The cover of a noodle machine's carriage slopes 25° and has two slots, each 189 mm long and 15 mm wide, running level across the slope; this part, 1,000 a year, must keep water and flour running down the cover out of one slot. Posts move along the slot and carry brackets that reach out downhill: measured from the slot's centreline and the cover's surface, a bracket and its screw head fill the space from 7 mm uphill to 22 mm downhill, up to 11.3 mm high, and then rise as a column from 22 to 34 mm downhill. A moving plate passes 22 mm above the cover, which has M4 threads 20 mm uphill, at the slot's middle and 85 mm either side.

The brackets leave downhill, so the roof can close only the uphill side and the top. That makes a Z-shaped fold of 1 mm 304, laser-cut and bent twice.

The wall's inner face stands 11 mm uphill of the slot's centre, 4 mm from the bracket. Water coming down the slope meets this wall and runs off to the sides. The top is 14 mm high, so its underside clears the bracket's screw by 1.7 mm, and the moving plate passes 8 mm above.

The eave reaches 17 mm downhill. It covers the slot's lower edge by 9.5 mm and stops 5 mm short of the brackets' columns. At 212 mm long the roof passes each end of the slot by 11.5 mm.

A flat foot, out to 26 mm uphill, has three 4.5 mm holes and room for a bead of sealant.

CAD program (build123d, mm):

```python
"""Slot roof."""

from build123d import *

CLEAR = {3: 3.4, 4: 4.5, 5: 5.5, 6: 6.6, 8: 9, 10: 11}
SKIN = 1
ROOF_L, ROOF_H, ROOF_EAVE, ROOF_WALL, ROOF_FOOT, ROOF_HOLES = 212, 14, -17, 12, 26, [(20, y) for y in (-85, 0, 85)]


def bent(points, t):
    """Section of folded sheet: one face runs through the points, the metal lies to its left; inside radius t."""
    face = [Vector(*p) for p in points]
    ways = [(b - a).normalized() for a, b in zip(face, face[1:])]
    lefts = [Vector(-v.Y, v.X) for v in ways]
    back = [face[0] + lefts[0] * t, *(p + (a + b) * (t / (1 + a.dot(b))) for p, a, b in zip(face[1:], lefts, lefts[1:])), face[-1] + lefts[-1] * t]
    with BuildSketch() as section:
        Polygon(*face, *back[::-1], align=None)
        for k in range(1, len(face) - 1):
            outside, inside = (face[k], back[k]) if ways[k - 1].cross(ways[k]).Z > 0 else (back[k], face[k])
            fillet(section.vertices().sort_by_distance(inside)[0], t)
            fillet(section.vertices().sort_by_distance(outside)[0], 2 * t)
    return section.sketch


with BuildPart() as roof:
    extrude(Plane.XZ * bent([(ROOF_FOOT, SKIN), (ROOF_WALL, SKIN), (ROOF_WALL, ROOF_H), (ROOF_EAVE, ROOF_H)], SKIN), amount=ROOF_L / 2, both=True)
    with Locations(*ROOF_HOLES):
        Hole(CLEAR[4] / 2)

result = roof.part
```
